Two consoles flank the seat of a ride-on machine, and each needs its front end closed. Measured from the machine's centreline and the floor, the inner wall stands at 275 mm, and the deck lies at 763 mm. Up to 920 mm the console sits inside a side plate whose inner face is at 472 mm. Above that its skin runs out to 475 mm and up to 1,355 mm, with a 27 mm outer corner radius. Two 13 mm hoses pass out at (360, 1,140) through a grommet for a 50 mm hole. A hand must reach a fuse box on the deck in one console, whose top is at 833 mm, and tank bolts in the other. Rain and hose water strike this face. 240 a year.

This panel closes a box and gives access; it carries almost no load. Flat DC01 sheet, 2 mm thick and laser cut, is enough, and one outline serves both consoles when turned over.

The outline follows the skin's outside, so the panel covers the sheet ends and is welded along them. Below 920 mm it steps in to 471 mm, which leaves 1 mm to the side plate when the console is lowered in.

The access opening is 130 × 200 mm with 15 mm corners, from 800 to 1,000 mm high. That takes a hand and gives a view over the top of the fuse box. The laser leaves sharp edges, which could cut that hand. So the panel is brushed on both faces while it is still flat, before anything is welded to it, and all its cut edges are rounded by 0.2 to 0.5 mm. The program draws them square and calls for the brushing in a comment. Four 5.5 mm holes beside it take M5 screws for a lid; their nuts, which are pieces of their own, are welded on behind, where no hand can hold them once the lid is on. They lie 11 mm outside the opening's edges, so a lid can lap the edge all round and shed water. The 50 mm grommet hole sits above the opening, clear of the lid.

CAD program (build123d, mm):

```python
"""Console front, drawn lying flat: x runs out from the machine's centreline, y up from the floor, z through the sheet."""

from math import hypot
from build123d import *

Z = Vector(0, 0, 1)
SIDES = (1, -1)  # right, left
CUT = Mode.SUBTRACT
CLEAR = {3: 3.4, 4: 4.5, 5: 5.5, 6: 6.6, 8: 9, 10: 11, 12: 13.5, 14: 15.5, 16: 16.5, 20: 22}  # clearance holes
MEMBER_BOX, MEMBER_Z = (40, 70, 3), 725
DECK_UNDER, DECK_T = MEMBER_Z + MEMBER_BOX[1] / 2, 3
DECK_Z = DECK_UNDER + DECK_T
BODY_HALF = 475
SPLIT_Z = 920
TOP_Z = 1355
SIDE_T = 3
SKIN_T = 2
INNER_HALF = BODY_HALF - SIDE_T
CONSOLE_X = 275
CONSOLE_R = 25
HATCH_AT = (374, 900)
HATCH = (130, 200)
HATCH_LAP = 22
HATCH_SCREWS = [(HATCH_AT[0] + s * (HATCH[0] + HATCH_LAP) / 2, HATCH_AT[1] + t * HATCH[1] / 2) for s in SIDES for t in SIDES]
GROMMET_D = 50
FRONT_GROMMET = (360, 1140)


def outline(*corners):
    """A flat shape through (u, v) or (u, v, radius) corners."""
    if sum(a[0] * b[1] - b[0] * a[1] for a, b in zip(corners, corners[1:] + corners[:1])) < 0:
        corners = corners[::-1]
    with BuildSketch() as shape:
        Polygon(*[c[:2] for c in corners], align=None)
        for radius in sorted({c[2] for c in corners if len(c) > 2 and c[2]}):
            places = [c[:2] for c in corners if c[2:] == (radius,)]
            fillet([v for v in shape.vertices() if any(hypot(v.X - x, v.Y - y) < 1e-5 for x, y in places)], radius)
    return shape.sketch


def boss(d, way, length, *starts, mode=Mode.ADD):
    """Round bars that run from each start along way."""
    with Locations([Location(Plane(start, z_dir=way)) for start in starts]):
        Cylinder(d / 2, length, align=(Align.CENTER, Align.CENTER, Align.MIN), mode=mode)


def holes(d, way, depth, *starts):
    boss(d, way, depth, *starts, mode=CUT)


def flat_plate(thickness, corners, *bores):
    """Plate on z = 0 with its outline and its holes, each (d, [places])."""
    with BuildPart() as part:
        extrude(outline(*corners), thickness)
        for d, places in bores:
            holes(d, Z, thickness, *places)
    return part.part


def oblong(width, length, radius):
    return [(-width / 2, -length / 2, radius), (width / 2, -length / 2, radius), (width / 2, length / 2, radius), (-width / 2, length / 2, radius)]


def opening(middle, size, lap, radius):
    return [(middle[0] + u, middle[1] + v, r) for u, v, r in oblong(size[0] + 2 * lap, size[1] + 2 * lap, radius)]


# All cut edges are brushed round by 0.2 to 0.5 on both faces, before welding; they are drawn square
edge = [(CONSOLE_X, DECK_Z), (INNER_HALF - 1, DECK_Z), (INNER_HALF - 1, SPLIT_Z), (BODY_HALF, SPLIT_Z), (BODY_HALF, TOP_Z, CONSOLE_R + SKIN_T), (CONSOLE_X, TOP_Z)]
with BuildPart() as part:
    add(flat_plate(SKIN_T, edge, (GROMMET_D, [FRONT_GROMMET]), (CLEAR[5], HATCH_SCREWS)))
    extrude(outline(*opening(HATCH_AT, HATCH, 0, 15)), SKIN_T, mode=CUT)

result = part.part
```
